An infrared lamp inside a small flying toy looks down through the floor of its body. None of its light may leak inside, where a receiver sits. Design the shield round it. Depths are measured down from the underside of the circuit board, on the lamp's axis.

- Lamp: 3 mm diameter, no flange, soldered against the board, tip at 5.2 mm.
- Body floor: from 12.1 to 12.9 mm, with a 4.6 mm round hole on the axis.
- Table, when the toy stands: 16.2 mm.
- A soft battery pouch stands on one side, its flat face 2.35 mm from the axis. There is free room along that face, 3.5 mm each way.
- The shield is fitted to the lamp before board and lamp are lowered into the body together. It must not fall out through the hole if its hold loosens.
- Quantity: 200,000 a year.

A single tube from the board through the floor closes the light path at both ends. It is 14.9 mm long, so it stands 2 mm out of the floor and 1.3 mm clear of the table.

The pouch limits the outside to 4.4 mm, which leaves at least 0.15 mm beside it. With its taper the tube has about 0.2 mm all round in the hole. The upper bore is 2.9 mm and grips the 3 mm lamp, so no other fixing is needed. Below the lamp the bore narrows to 2.6 mm, and the 9.7 mm of tube under its tip keeps direct light from the middle of the lens within about 8° of the axis, and from the lens's edge within about 14°.

Two ribs, 6.4 mm across, run along the pouch's face, where there is room. They end 0.1 mm above the floor and cannot pass the hole. The lower edge is rounded to find the hole.

Black polypropylene, moulded upright on one core pin, gives this shape without slides, because bore and outside both taper toward the lower end.

The part in CadQuery (millimetres):

```python
"""Floor tube."""

import math
import cadquery as cq

WALL = 0.8  # thickness of the body's floor
BORE_DRAFT = 0.6  # degrees
PLAY = 0.1
BELLY_Z = 3.3
BODY_SEAM = 17
LED_D = 3
LED_GRIP = 0.1
FLOOR_TUBE_D = 4.4
FLOOR_TUBE_Z = 1.3
FLOOR_RIB_SPAN, FLOOR_RIB_W = 6.4, 1  # keep the floor tube from dropping through the belly
BOARD_T = 0.8
BOARD_TOP = BODY_SEAM
BOARD_Z = BOARD_TOP - BOARD_T
FLOOR_TUBE_L = BOARD_Z - FLOOR_TUBE_Z


def lean(height, angle):
    return height * math.tan(math.radians(angle))


def make_floor_tube():
    """The shield of the floor emitter: it is pushed over it up to the board, so that no light gets into the belly.

    Its lower end is at z = 0 and the underside of the board at z = 14.9; the heights among the constants count up from the table.
    """
    radius, grip = FLOOR_TUBE_D / 2, (LED_D - LED_GRIP) / 2
    tube = (
        cq.Workplane("XZ")
        .polyline([
            (grip - 0.15, 0),
            (radius - lean(FLOOR_TUBE_L, BORE_DRAFT), 0),
            (radius, FLOOR_TUBE_L),
            (grip + 0.15, FLOOR_TUBE_L),
            (grip, FLOOR_TUBE_L - 0.15),
            (grip, FLOOR_TUBE_L - 4),
        ])
        .close()
        .revolve(360, (0, 0, 0), (0, 1, 0))
        .faces("<Z")
        .edges(cq.selectors.RadiusNthSelector(-1))
        .fillet(0.5)
    )
    rib_bottom = BELLY_Z + WALL + PLAY - FLOOR_TUBE_Z
    ribs = (
        cq.Workplane("XY", origin=(0, 0, FLOOR_TUBE_L))
        .workplane(invert=True)
        .rarray(1, FLOOR_RIB_SPAN - 1.5, 1, 2)
        .rect(FLOOR_RIB_W, 1.5)
        .extrude(FLOOR_TUBE_L - rib_bottom, taper=BORE_DRAFT)
    )
    return tube.union(ribs)


result = make_floor_tube()
```
